- A small robot has no fingers. It needs a blunt end on each forearm to push itself up from the floor, and to take knocks in play.
- The forearm is a metal blade, 18 mm wide and 5 mm thick, that ends 140 mm from the elbow axis. It has M3 threads through its thickness, on its middle line, at 112 and 130 mm.
- The hand must reach 150 mm from the elbow axis.
- Knock: 50 N at the very end, square to the blade's flat side.
- It rubs on carpet and hits other robots, so no sharp edges and no proud screw heads.
- It is a wear part, changed with a hex key.
- 12 a year, for dry halls.

The blade is strong but sharp, so the tip is a sleeve over it. It is 50 mm long, with the blade 40 mm deep inside. A 50 N knock at the end then becomes about 50 x 50 / 40 = 62 N where the blade ends, and the metal does the bending. Only the last 9.5 mm is solid plastic.

Outside it is 26 x 15 mm. That leaves 3.8 mm of wall beside the blade and about 5 mm over its flat sides. The end is rounded to a 12 mm radius and the long edges to 4 mm, so it slides on carpet.

Two M3 x 8 button-head screws go in from one side. Their heads, 1.65 mm high, sit below the surface in wells 2 mm deep, with 3 mm of plastic under them.

ABS is tough enough for knocks, and a worn tip can be printed again overnight. It is printed standing on its open mouth, so the slot needs no support. The slot has 0.4 mm of play across the blade and 0.3 mm over its thickness.

CAD program (CadQuery, mm):

```python
"""Hand tip."""

import cadquery as cq

FOREARM = 150
M3_CLEAR = 3.2
FOREARM_BLADE = 18
FOREARM_THICK = 5
TIP_LONG, TIP_WIDE, TIP_THICK, TIP_SOLID, TIP_FLOOR = 50, 26, 15, 10, 3
TIP_BOLTS = (FOREARM - 38, FOREARM - 20)


def make_hand_tip():
    """The bumper that the robot pushes on to get up. The origin is on the elbow axis, the hand points to -y, and the blade lies between z = 0 and 5."""
    top = (FOREARM_THICK + TIP_THICK) / 2
    tip = (
        cq.Workplane("XY", origin=(0, -FOREARM, FOREARM_THICK / 2))
        .box(TIP_WIDE, TIP_LONG, TIP_THICK, centered=(True, False, True))
        .edges("|Z and <Y")
        .fillet(TIP_WIDE / 2 - 1)
        .faces("<Z or >Z")
        .edges("not >Y")
        .fillet(4)
        .faces(">Y")
        .edges()
        .chamfer(1.5)
    )
    slot = cq.Workplane("XY", origin=(0, TIP_SOLID - 0.5 - FOREARM, -0.3)).box(
        FOREARM_BLADE + 0.4,
        TIP_LONG - TIP_SOLID + 0.5,
        FOREARM_THICK + 0.3,
        centered=(True, False, False),
    )
    return (
        tip.cut(slot)
        .faces(">Z")
        .workplane(origin=(0, 0, 0))
        .pushPoints([(0, -y) for y in TIP_BOLTS])
        .cboreHole(M3_CLEAR, 2 * 3.1, top - FOREARM_THICK - TIP_FLOOR, top)
    )


result = make_hand_tip()
```
